A welding robot's carriage travels 12 m along a floor track. Its cables run in an energy chain that lies on its side in a trough. This part holds the chain's fixed end.

- The chain's end link is 80 mm long, 50 mm wide and 91 mm high. Its bottom hangs 1 mm above the trough's sheet-steel floor.
- The link's upright side face has two M6 threads, 7.5 mm deep and 40 mm apart along the chain, at the link's mid-height, 46.5 mm above the floor.
- The chain pulls and pushes along its length with up to about 200 N, on the link's centre line, 25 mm from that face.
- Beyond the face the floor is free for 200 mm.
- Dry hall with welding dust.
- 100 a year.

The part has to turn two threads in an upright face into a hold on a flat floor, so it is an angle: one laser-cut blank of 4 mm S235 with a single bend. It is painted with the trough, to which its foot is welded.

The upright is 80 mm wide, like the link, and 75 mm high. Its two 6.6 mm holes sit 46.5 mm up, which keeps the link 1 mm off the floor. The foot runs 40 mm away from the chain, where the welder can reach it.

The pull acts about 27 mm from the middle of the sheet and twists the upright: 200 × 27 = 5,400 N mm, or about 13 MPa in a section of 80 × 4. Thinner sheet would hold too. With 4 mm, an M6 × 10 screw still has 6 mm in the thread and doesn't reach its bottom.

The part in FreeCAD (millimetres):

```python
"""Chain anchor."""

import math

import FreeCAD as App
import Part
from FreeCAD import Vector

Y = Vector(0, 1, 0)
CLEAR = {3: 3.4, 4: 4.5, 5: 5.5, 6: 6.6, 8: 9, 10: 11, 12: 13.5, 16: 17.5}  # ISO 273, medium


def row(count, pitch):
    """Evenly spaced about zero."""
    return [(k - (count - 1) / 2) * pitch for k in range(count)]


CHAIN_LINK = (50, 91)
CHAIN_END = 80
CHAIN_SCREWS = row(2, 40)
CHAIN_ANCHOR = (CHAIN_END, 75, 40, 4)  # width, height, foot, sheet

w, height, foot, t = CHAIN_ANCHOR
radius = t  # inside the bend
bend = radius + t  # outside the bend, and its centre from both outer faces
outer_mid = bend - bend * math.sqrt(0.5)
inner_mid = bend - radius * math.sqrt(0.5)


def at(y, z):
    """A point of the section, on the anchor's left side."""
    return Vector(-w / 2, y, z)


section = Part.Wire([
    Part.LineSegment(at(foot, 0), at(bend, 0)).toShape(),
    Part.Arc(at(bend, 0), at(outer_mid, outer_mid), at(0, bend)).toShape(),
    Part.LineSegment(at(0, bend), at(0, height)).toShape(),
    Part.LineSegment(at(0, height), at(t, height)).toShape(),
    Part.LineSegment(at(t, height), at(t, bend)).toShape(),
    Part.Arc(at(t, bend), at(inner_mid, inner_mid), at(bend, t)).toShape(),
    Part.LineSegment(at(bend, t), at(foot, t)).toShape(),
    Part.LineSegment(at(foot, t), at(foot, 0)).toShape(),
])
anchor = Part.Face(section).extrude(Vector(w, 0, 0))

for x in CHAIN_SCREWS:
    anchor = anchor.cut(Part.makeCylinder(CLEAR[6] / 2, t, Vector(x, 0, CHAIN_LINK[1] / 2 + 1), Y))

result = anchor
Part.show(result)
```
